Needed: 10,000 union nuts a year for the face-seal ends of a gas valve. Each draws a fixed tube end against a loose metal gasket and the mating male fitting.

- Mating thread: 9/16-18 UNF male.
- The tube end has an 8.9 mm neck and a 12.65 mm collar. The collar's back face is 4.8 mm behind the sealing bead.
- When tight, the nut's mouth is 12.7 mm beyond the bead.
- The gasket lies directly in front of the bead. It must stay central and must not drop into a recess.
- Helium has to reach the gasket from outside for leak testing.
- The axis is 11.2 mm above a panel, and the nut must turn there, with a 3/4 inch spanner.
- It is reopened many times, steel on steel, up to 200 °C.

A 3/4 inch spanner means 19.05 mm across flats. The corners then reach 11.0 mm from the axis and pass the panel by 0.2 mm. Hexagon bar already has the flats, so I saw 316 bar and turn the rest.

The back wall is 3.1 mm thick with a 9.1 mm bore, which runs on the neck and stops the collar. From there a plain 12.9 mm core reaches past the bead, and the thread starts only 2.5 mm beyond it. I leave out the usual relief groove behind the thread, since the gasket would fall into it.

Two 1.6 mm holes through opposite flats open 0.8 mm in front of the bead, right at the gasket, so a leak shows there at once. The thread is silvered, because bare stainless on stainless galls.

The model, in OpenSCAD:

```openscad
// End nut. Heights run from its back face to its mouth; when tight, the bead is at z = 7.9.

$fn = 96;

BREAK = 0.3;
SLOPE = tan(30);  // the ends of the hexagon
END_THREAD_D = 14.29;  // 9/16-18 UNF
COLLAR_BACK = 4.8;
END_AF = 19.05;
END_L = 20.6;
END_BACK_D = 18;
END_BACK_L = 3.2;
END_BACK_BORE = 9.1;
END_MOUTH = 12.7;
END_CORE = 12.9;  // the plain core behind the thread centres the gasket
END_THREAD_L = 10.2;
END_WALL = END_L - END_MOUTH - COLLAR_BACK;
LEAK_D = 1.6;
LEAK_MOUTH = 2.4;
LEAK_Z = 8.7;
eps = 0.01;

thread_end = END_L - END_THREAD_L;

module hexagon(af, z0, z1) {
    translate([0, 0, z0])
        cylinder(d = af / cos(30), h = z1 - z0, $fn = 6);
}

// The turned section; the ends of the hexagon are turned off at 30 degrees.
module turned() {
    drop = (END_AF - END_BACK_D / 2) * SLOPE;
    rotate_extrude()
        polygon([
            // back and outside
            [END_BACK_BORE / 2 + BREAK, 0],
            [END_BACK_D / 2 - BREAK, 0],
            [END_BACK_D / 2, BREAK],
            [END_BACK_D / 2, END_BACK_L],
            [END_AF, END_BACK_L + drop],
            [END_AF, END_L - drop],
            [END_BACK_D / 2, END_L],
            // thread, core and back bore
            [END_THREAD_D / 2 + 2 * BREAK, END_L],
            [END_THREAD_D / 2, END_L - 2 * BREAK],
            [END_THREAD_D / 2, thread_end],
            [END_CORE / 2, thread_end],
            [END_CORE / 2, END_WALL],
            [END_BACK_BORE / 2 + BREAK, END_WALL],
            [END_BACK_BORE / 2, END_WALL - BREAK],
            [END_BACK_BORE / 2, BREAK]
        ]);
}

// Leak holes through two opposite flats, countersunk at 90 degrees.
module leaks() {
    translate([0, 0, LEAK_Z]) {
        rotate([90, 0, 0])
            cylinder(d = LEAK_D, h = END_AF + 2 * eps, center = true);
        for (side = [-1, 1])
            translate([0, side * (END_AF / 2 + eps), 0])
                rotate([side * 90, 0, 0])
                    cylinder(r1 = LEAK_MOUTH / 2 + eps, r2 = 0, h = LEAK_MOUTH / 2 + eps);
    }
}

difference() {
    intersection() {
        hexagon(END_AF, -eps, END_L + eps);
        turned();
    }
    leaks();
}
```
